A servo on the shoulder axis of a small indoor arm moves the forearm through this lever, which pulls a rod on an M3 screw 35 mm from the axis; 300 are needed a year. Along the axis, measured from the column's middle plane, the main arm's foot ends at 8.1 mm, a fixed 4 mm pin ends at 12.3 mm, the servo's single-arm horn (7.2 mm hub, arm 1.6 mm thick and 17 mm long, held to the lever by two 1.6 x 5 mm tapping screws 7 and 11 mm from the axis) starts at 12.5 mm, the servo itself at 16.7 mm, and a bracket cheek stands at 21 mm. The rod lies from 3 to 8 mm, and at stall the torque is 0.176 N m, with up to 12 N in the rod.

There are 8.6 mm between the main arm and the servo, and the lever fills 7.6 mm of them, from 8.4 to 16 mm. The horn sits in a pocket 3.5 mm deep in the outer face. Below it the bore runs on the fixed pin, whose end stops the horn after 0.2 mm, so it can't slide inwards off its spline. The pin also takes the rod's pull, which would otherwise bend the servo's shaft.

At the outer horn screw the 5 N across the lever acts 24 mm away. The 4.1 mm floor under the pocket, about 8.4 mm high, sees roughly 3 MPa there.

At the rod end the outer face steps down to 14.4 mm. A 4 mm locknut then ends at 18.4 mm, clear of the cheek, and a 16 mm screw fills it.

I print the lever solid in PLA on its inner face, in 0.1 mm layers for the horn pocket, and drill the holes.

The part in build123d (millimetres):

```python
"""Crank."""

import math
from build123d import *

CRANK = 35  # crank and forearm tail
PLAY = 0.3  # between printed faces that move on each other
SEAT_HOLE = 3  # in the link that carries the screw, 0.1 over its rolled thread
LEAD_IN = 0.3
EAR_T = 2.5
HORN_HUB_D = 7.2
HORN_TOP = 15
HORN_T = 1.6
HORN_REACH, HORN_ROOT_R, HORN_TIP_R = 17, 2.8, 1.8
HORN_PLAY = 0.15
HORN_PILOT = 1.2
SINGLE_HORN_SCREWS = (7, 11)
CHEEK_OUT = 25
CLAMP_Y = CHEEK_OUT + EAR_T
HORN_Y = CLAMP_Y - HORN_TOP  # floor of the horn pockets
PIN_HOLE = 4.1
FOOT_LEFT = 8.1
EYE_R = 5.3
HUB_R = 6.5
TAIL_UNDER, TAIL_BLEND, TAIL_SPAN = -2.3, 4, (-26.5, -10)  # the hollow under tail and crank
CRANK_IN, CRANK_OUT, CRANK_NUT_Y, NUT_SEAT_R = FOOT_LEFT + PLAY, 16, 14.4, 5
CRANK_HORN_LEAN = 9  # the horn lies in the middle of the shank
CRANK_RECESS = ((-26, 1.6, 2.2), (-11, 1.6, 3))
ALONG_Y = (0, 1, 0)


def polar(radius, angle):
    return radius * math.cos(math.radians(angle)), radius * math.sin(math.radians(angle))


def flank(y):
    """The plane of a side outline, at y."""
    return Plane.XZ.offset(-y)


def belt(*circles):
    """The face inside a belt laid anticlockwise round circles (x, y, r); r < 0 is a hollow, r = 0 a corner."""
    normals = []
    for (x0, y0, r0), (x1, y1, r1) in zip(circles, circles[1:] + circles[:1]):
        lean = math.acos(max(-1, min(1, (r0 - r1) / math.hypot(x1 - x0, y1 - y0))))
        normals.append(math.degrees(math.atan2(y1 - y0, x1 - x0) - lean))
    edges = []
    for k, (x, y, r) in enumerate(circles):
        enter, leave = normals[k - 1], normals[k]
        sweep = (leave - enter) % 360 if r > 0 else -((enter - leave) % 360)
        arc = [Vector(x, y) + Vector(polar(r, enter + sweep * share)) for share in (0, 0.5, 1)]
        x1, y1, r1 = circles[(k + 1) % len(circles)]
        ahead = Vector(x1, y1) + Vector(polar(r1, leave))
        if r:
            edges.append(Edge.make_three_point_arc(*arc))
        edges.append(Edge.make_line(arc[2], ahead))
    return Face(Wire(edges))


def rims(part, axis):
    """The outer edges of a part's two end faces along an axis."""
    ends = part.faces().filter_by(axis).group_by(axis)
    return [edge for face in ends[0] + ends[-1] for edge in face.outer_wire().edges()]


def mouths(part, *diameters):
    """The edges of a part's round holes of these sizes, for their lead-in."""
    return [edge for edge in part.edges().filter_by(GeomType.CIRCLE) if edge.is_closed and round(2 * edge.radius, 2) in diameters]


def pocket_rims(part, axis, end):
    """The edges of the pockets and windows in a part's first (0) or last (-1) face along an axis, for their lead-in."""
    return [edge for face in part.faces().filter_by(axis).group_by(axis)[end] for wire in face.inner_wires() for edge in wire.edges()]


def cross_holes(diameter, *places):
    """The sketch of holes along y at places (x, z)."""
    with BuildSketch(Plane.XZ) as holes:
        with Locations(*places):
            Circle(diameter / 2)
    return holes.sketch


def horn_outline(angles, play=0):
    """Hub and arms of a servo horn; with play, its pocket."""
    with BuildSketch() as outline:
        Circle(HORN_HUB_D / 2 + play)
        for angle in angles:
            add(belt((0, 0, HORN_ROOT_R + play), (*polar(HORN_REACH - HORN_TIP_R, angle), HORN_TIP_R + play)))
    return outline.sketch


def tail_circles():
    """The rear end that crank and forearm share: the eye, and the hollow under the shank."""
    return (-CRANK, 0, EYE_R), *[(x, TAIL_UNDER - TAIL_BLEND, -TAIL_BLEND) for x in TAIL_SPAN]


CRANK_PILOTS = [polar(r, 180 - CRANK_HORN_LEAN) for r in SINGLE_HORN_SCREWS]

with BuildPart() as crank:
    with BuildSketch(flank(CRANK_IN)):
        add(belt((0, 0, HUB_R), *tail_circles()))
    extrude(amount=CRANK_OUT - CRANK_IN, dir=ALONG_Y)
    chamfer(rims(crank.part, Axis.Y), LEAD_IN)
    extrude(flank(HORN_Y) * horn_outline((180 - CRANK_HORN_LEAN,), HORN_PLAY), HORN_TOP, dir=ALONG_Y, mode=Mode.SUBTRACT)
    extrude(flank(HORN_Y + HORN_T) * belt(*CRANK_RECESS), HORN_TOP, dir=ALONG_Y, mode=Mode.SUBTRACT)
    chamfer(pocket_rims(crank.part, Axis.Y, -1), LEAD_IN)
    with Locations((NUT_SEAT_R - CRANK, CRANK_NUT_Y, 0)):  # step for the locknut
        Box(CRANK, CRANK, CRANK, align=(Align.MAX, Align.MIN, Align.CENTER), mode=Mode.SUBTRACT)
    extrude(cross_holes(PIN_HOLE, (0, 0)), CRANK_OUT, both=True, mode=Mode.SUBTRACT)
    extrude(cross_holes(SEAT_HOLE, (-CRANK, 0)), CRANK_OUT, both=True, mode=Mode.SUBTRACT)
    extrude(cross_holes(HORN_PILOT, *CRANK_PILOTS), HORN_Y, dir=ALONG_Y, mode=Mode.SUBTRACT)
    chamfer(mouths(crank.part, PIN_HOLE, SEAT_HOLE), LEAD_IN)

result = crank.part
```
